This plate closes the back of a robot joint's motor and carries what sits behind it. Datum: the motor housing's end face, positive to the rear; angles from one line.

- Motor housing: Ø97 outside, bore Ø85.05. On radius 45.5, M3 threads at 30°, 150° and 260°, and long M3 screws passing at 90°, 225° and 315°.
- Rear ball bearing: 37 outside, from −5 to +2 mm, pushed forward by a wave spring 36.6 / 30.6, 1.8 high when working.
- Windings end at −3 mm and lie outside Ø65; their leads come out at radius 37, 80°, in a Ø7 bush.
- Brake, 2 N m: three M3 on Ø53, first at 0°.
- Circuit board posts: M3 at radius 38, 60°, 180° and 300°. Heat post: M3 at radius 37.2, 38°.
- 1,500 a year.

The bearing and its spring set the thickness. The bearing ends at 2 mm, the spring needs 1.8, and a 1.2 mm lip behind holds it: together 5 mm above the motor's face. With a 1.5 mm spigot that makes a 6.5 mm disc. It still clears the windings by 1.5 mm.

In the middle a Ø41 boss reaches forward inside the windings, so the Ø37 bore supports nearly the whole width of the bearing. Spigot and bore are turned together, which keeps the rear bearing in line with the motor.

I choose 6061-T6. It conducts the board's heat from its post into the motor housing, and its full thickness gives the M3 threads 6.5 mm for brake and posts. These holes go right through.

The screws round the edge are unevenly spaced, so the plate fits one way only and the lead hole always meets the leads. Everything else is round or drilled parallel to the axis, so turning and drilling finish it.

The model, in CadQuery:

```python
"""Large rear plate, placed as in the arm's base joint: the motor housing's end face is at z = 194, the rear is up, and the line that angles start from is turned 134.5 degrees from +x.
In rear_plate() that face is at z = 85, and angles start from +x."""

import math
import cadquery as cq

BASE_HEIGHT = 109  # floor to the first ring
POSE = dict(base=134.5)
CLEAR = {3: 3.4}
LEAD = 0.5  # lead-in chamfer
EDGE = 0.3  # broken edge
PLAY = 0.04
BOND = 0.05  # on a bore in which a part of stock size is bonded
POSTS = (60, 180, 300)  # angles of a board's standoffs
PLATE_SCREWS, TIE_SCREWS = (30, 150, 260), (90, 225, 315)  # uneven, so that rear plate, motor and gear go together one way only

collar_d = 97  # outside of the cartridge
ball, ball_z = (25, 37, 7, 28.8), (46, 80)  # rotor bearings: bore, outside, width, inner ring
stator_d = 85
spring = (36.6, 30.6, 0.4, 1.8)  # wave washer: outside, inside, sheet, working height
plate_z, plate_t, plate_pcd, light_screw = 83.5, 6.5, 91, 3
brake_pcd = 53
post_r = 38
lead_r, lead_hole, lead_angle = 37, 7, 80
brake_z = plate_z + plate_t
motor_end = plate_z + 1.5
HEAT_AT = (37.2, 38)


def polar(r, angle):
    return r * math.cos(math.radians(angle)), r * math.sin(math.radians(angle))


def rear_plate():
    """Carries the sprung rear bearing, the brake and the board's standoffs."""
    start, floor = ball_z[1] + 0.5, ball_z[1] + ball[2] + spring[3]
    seat_r, collar_r = ball[1] / 2, collar_d / 2
    hub_r = seat_r + 2
    spigot_r = (stator_d + BOND - PLAY / 2) / 2
    lip_r = (spring[1] - 0.6) / 2
    outline = [
        (seat_r, start + EDGE), (seat_r + EDGE, start),
        (hub_r - EDGE, start), (hub_r, start + EDGE),
        (hub_r, plate_z),
        (spigot_r - EDGE, plate_z), (spigot_r, plate_z + EDGE),
        (spigot_r, motor_end),
        (collar_r - EDGE, motor_end), (collar_r, motor_end + EDGE),
        (collar_r, brake_z - LEAD), (collar_r - LEAD, brake_z),
        (lip_r + EDGE, brake_z), (lip_r, brake_z - EDGE),
        (lip_r, floor),
        (seat_r, floor),
    ]
    plate_screws = [polar(plate_pcd / 2, angle) for angle in PLATE_SCREWS + TIE_SCREWS]
    brake_screws = [polar(brake_pcd / 2, angle) for angle in (0, 120, 240)]
    posts = [polar(post_r, angle) for angle in POSTS]
    return (
        cq.Workplane("XZ")
        .polyline(outline).close()
        .revolve(360, (0, 0, 0), (0, 1, 0))
        .faces(">Z").workplane(origin=(0, 0, brake_z))
        .pushPoints(plate_screws).hole(CLEAR[light_screw])
        .pushPoints(brake_screws + posts + [polar(*HEAT_AT)]).hole(light_screw)
        .pushPoints([polar(lead_r, lead_angle)]).hole(lead_hole)
    )


result = (
    rear_plate()
    .rotate((0, 0, 0), (0, 0, 1), POSE["base"])
    .translate((0, 0, BASE_HEIGHT))
)
```
